Front half of a desk figure's head, gloss white, which carries the lit face. Datum: the seam with the rear half, at the head's underside; x right, z up, distances forward of the seam, in mm.

- Rear half: 64.5 x 53.5. Its lip enters by 2, 1.7 inside the outline, and is cut away 6 wide at each screw and 20.4 wide at the neck. Its 2.2 x 9.5 screws come at x ±22, z 5.5 and 46.5, and reach 6.5 past the seam.
- Window pane: 54.4 x 18.4 x 1, centre z 19.7, front face at 31.4. 51 x 15 must show.
- Display frame: 57.4 x 33.4, centre z 24.9, with screw ears 1.7 thick beyond that; rests at 25.1, at (14.5, 44.1) and (-14.5, 5.7).
- Display board: the same outline, 1.6 thick, ears included; rests at 23.4, at (-14.5, 44.1) and (14.5, 5.7). A seal pushes it rearward with 15 N.
- Both are held by 2.2 x 6.5 screws.
- Neck: axis at 3.5, tube 12, flange 16 square and 2 thick, underside at z 2.4. The head slides on from the front.
- Load: a 20 N knock near the top.
- 20 a year.

The shell is printed in resin from its seam, then sanded and painted outside. The wall is 1.5 mm, the faces are slightly crowned and the edges rounded to 6.5.

The front lies 33.5 mm ahead of the seam, so the pane sits about 2 mm deep, out of reach of a flat knock. Its pocket has 0.2 mm play, and the window opens outward by 0.3 on the long sides and the short.

The frame and the board each get two bosses of their own, 4.6 mm across and at different heights. The seal's 15 N then goes from the board straight into the shell and doesn't twist the frame.

Four bosses for the rear half's screws stand on webs to the floor and the roof, with pilots 7.2 deep, 0.7 more than the screws need. Round the neck a block holds the larger part of the flange's pocket. A channel 12.4 wide runs from it to the seam, so the head slides over the neck with the wires already in place.

The model, in CadQuery:

```python
"""Head front."""

import cadquery as cq

SIDES = (-1, 1)
TAPPER_SHORT = 6.5
TAPPER_LONG = 9.5
PILOT_D = 1.75
BOSS_D = 5
WELL_FLOOR = 3
TIP_ROOM = 0.7  # pilot left under a screw's tip
LEAD_IN = 0.3  # chamfer at the mouths of holes
PLAY = 0.2  # round printed pieces, each side
PCB_T = 1.6
NECK_D = 12
FLANGE_W = 16
FLANGE_T = 2
FLANGE_R = 2
COLLAR_W, COLLAR_LIP = 19.4, 1.6
UPPER_FLANGE_Z = 2.4
HEAD_SIZE, HEAD_CROWNS, HEAD_EDGE = (64.5, 59, 53.5), (380, 380, 280, 900, 380, 380), 6.5
HEAD_CENTRE, HEAD_WALL = (0, -4, 26.75), 1.5
NECK_AHEAD = 3.5  # the neck's axis before the head's seam
HEAD_SCREWS = [(s * 22, z) for z in (5.5, 46.5) for s in SIDES]  # x, z
VISOR_W, VISOR_H, VISOR_R, VISOR_Z, VISOR_Y, VISOR_FLARE = 51, 15, 0.6, 19.7, -31.4, 0.3
PANE_W, PANE_H, PANE_T, PANE_SEAT_H = 54.4, 18.4, 1, 0.9
GASKET_SQUEEZED = 1.75
LCD_BOTTOM = -10.3
LCD_TOP = 20.7
LCD_T = 2
FILM_T, GUIDE_T = 0.125, 3
LCD_Z = PANE_T + GASKET_SQUEEZED
GUIDE_Z = LCD_Z + LCD_T + FILM_T
BOARD_Z = GUIDE_Z + GUIDE_T + FILM_T
STACK_MID = (LCD_TOP + LCD_BOTTOM) / 2
EAR_X = 14.5
EAR_REACH = 19.2
EAR_T = 1.7
EAR_BOSS_D = 4.6
CARRIER_SCREWS = [(s * EAR_X, STACK_MID - s * EAR_REACH) for s in SIDES]
BOARD_SCREWS = [(s * EAR_X, STACK_MID + s * EAR_REACH) for s in SIDES]
FACE_BOSSES = [(CARRIER_SCREWS, BOARD_Z - EAR_T, EAR_T), (BOARD_SCREWS, BOARD_Z, PCB_T)]  # in the head front: places, height, and the ear that each pair holds


def pillow(size, crowns, edge, centre, inset=0.0):
    """A box whose faces (+x, -x, +y, -y, +z, -z) are crowned at these radii and whose edges are rounded; inset gives a surface parallel to it, inside."""
    core = cq.Workplane(origin=centre).box(*size)
    for k, crown in enumerate(crowns):
        out = cq.Vector(*(-SIDES[k % 2] * (k // 2 == axis) for axis in range(3)))
        middle = cq.Vector(*centre) + out * (size[k // 2] / 2 - crown)
        plane = cq.Plane(middle, xDir=out * -1, normal=cq.Vector(out.y, out.z, out.x))
        core = core.intersect(cq.Workplane(plane).sphere(crown - edge))
    skin = core.solids().val().shell([], edge - inset)
    return cq.Workplane(obj=cq.Solid.makeSolid(skin.outerShell()))


def head_skin(inset=0.0):
    return pillow(HEAD_SIZE, HEAD_CROWNS, HEAD_EDGE, HEAD_CENTRE, inset)


def front_half(body):
    """What of a body lies before the head's seam."""
    return body.intersect(cq.Workplane("XZ").rect(200, 200).extrude(100))


def rounded(width, height, radius):
    return cq.Sketch().rect(width, height).vertices().fillet(radius)


def pilot(depth):
    """The cutter of a pilot hole with its lead-in, from z = 0 down."""
    r = PILOT_D / 2
    return (
        cq.Workplane("XZ")
        .polyline([(0, 0), (r + LEAD_IN, 0), (r, -LEAD_IN), (r, -depth), (0, -depth)])
        .close()
        .revolve(360, (0, 0), (0, 1))
        .val()
    )


def pilots(plane, places, height, depth):
    hole = pilot(depth)
    return (
        cq.Workplane(plane)
        .workplane(offset=height)
        .pushPoints(places)
        .eachpoint(lambda loc: hole.moved(loc), True)
    )


def neck_room(floor_z, y):
    """What a neck's tube and flange take out of a pair of shells."""
    floor = cq.Workplane(origin=(0, y, floor_z))
    pocket = floor.placeSketch(
        rounded(FLANGE_W + 2 * PLAY, FLANGE_W + 2 * PLAY, FLANGE_R / 2)
    ).extrude(FLANGE_T + PLAY)
    tube = cq.Workplane(origin=(0, y, floor_z)).cylinder(NECK_D, NECK_D / 2 + PLAY)
    return pocket.union(tube)


def behind(x, y, z):
    """A place with its z axis rearward."""
    return cq.Plane((x, y, z), xDir=(-1, 0, 0), normal=(0, 1, 0))


IN_HEAD = behind(0, VISOR_Y, VISOR_Z)  # the display stack in the head
PILOT_LONG = TAPPER_LONG - WELL_FLOOR + TIP_ROOM


def head_collar():
    """The block round the neck's upper flange."""
    return (
        cq.Workplane(origin=(0, -NECK_AHEAD, 0))
        .placeSketch(rounded(COLLAR_W, COLLAR_W, FLANGE_R))
        .extrude(UPPER_FLANGE_Z + FLANGE_T + COLLAR_LIP)
    )


shell = front_half(head_skin().cut(head_skin(HEAD_WALL)))

# what stands inside
inside = front_half(head_collar())
bosses = (  # each on a web to the floor or the roof
    cq.Workplane("XZ")
    .pushPoints(HEAD_SCREWS)
    .circle(BOSS_D / 2)
    .extrude(HEAD_SIZE[1])
)
webs = (
    cq.Workplane("XZ")
    .pushPoints([(x, z - BOSS_D if z < VISOR_Z else z + BOSS_D) for x, z in HEAD_SCREWS])
    .rect(BOSS_D - 2, 2 * BOSS_D)
    .extrude(HEAD_SIZE[1])
)
seat = (  # seat of the visor
    cq.Workplane(IN_HEAD)
    .workplane(offset=PANE_SEAT_H)
    .placeSketch(rounded(PANE_W + 3, PANE_H + 3, 2))
    .extrude(-2 * HEAD_WALL)
)
inside = inside.union(bosses).union(webs).union(seat)
for places, height, _ in FACE_BOSSES:  # the board has bosses of its own, so the gasket's push goes past the carrier
    inside = inside.union(
        cq.Workplane(IN_HEAD)
        .workplane(offset=height)
        .pushPoints(places)
        .circle(EAR_BOSS_D / 2)
        .extrude(-2 * BOARD_Z)
    )
shell = shell.union(inside.intersect(head_skin(HEAD_WALL / 2)))

pane = (
    cq.Workplane(IN_HEAD)
    .placeSketch(rounded(PANE_W + 2 * PLAY, PANE_H + 2 * PLAY, 1))
    .extrude(BOARD_Z)
)
window = (  # the window opens outward
    cq.Workplane(IN_HEAD)
    .placeSketch(
        rounded(VISOR_W, VISOR_H, VISOR_R),
        rounded(
            VISOR_W + 2 * VISOR_FLARE, VISOR_H + 2 * VISOR_FLARE, VISOR_R + VISOR_FLARE
        ).moved(cq.Location(cq.Vector(0, 0, -1.5 * HEAD_WALL))),
    )
    .loft()
)
shell = shell.cut(pane).cut(window)

shell = shell.cut(neck_room(UPPER_FLANGE_Z - PLAY, -NECK_AHEAD))
shell = shell.cut(  # the neck slides in from the seam
    cq.Workplane(origin=(0, -NECK_AHEAD / 2, UPPER_FLANGE_Z)).box(
        NECK_D + 2 * PLAY, NECK_AHEAD, NECK_D
    )
)

shell = shell.cut(pilots(behind(0, 0, 0), HEAD_SCREWS, 0, PILOT_LONG))
for places, height, ear in FACE_BOSSES:
    shell = shell.cut(pilots(IN_HEAD, places, height, TAPPER_SHORT - ear + TIP_ROOM))

result = shell
```
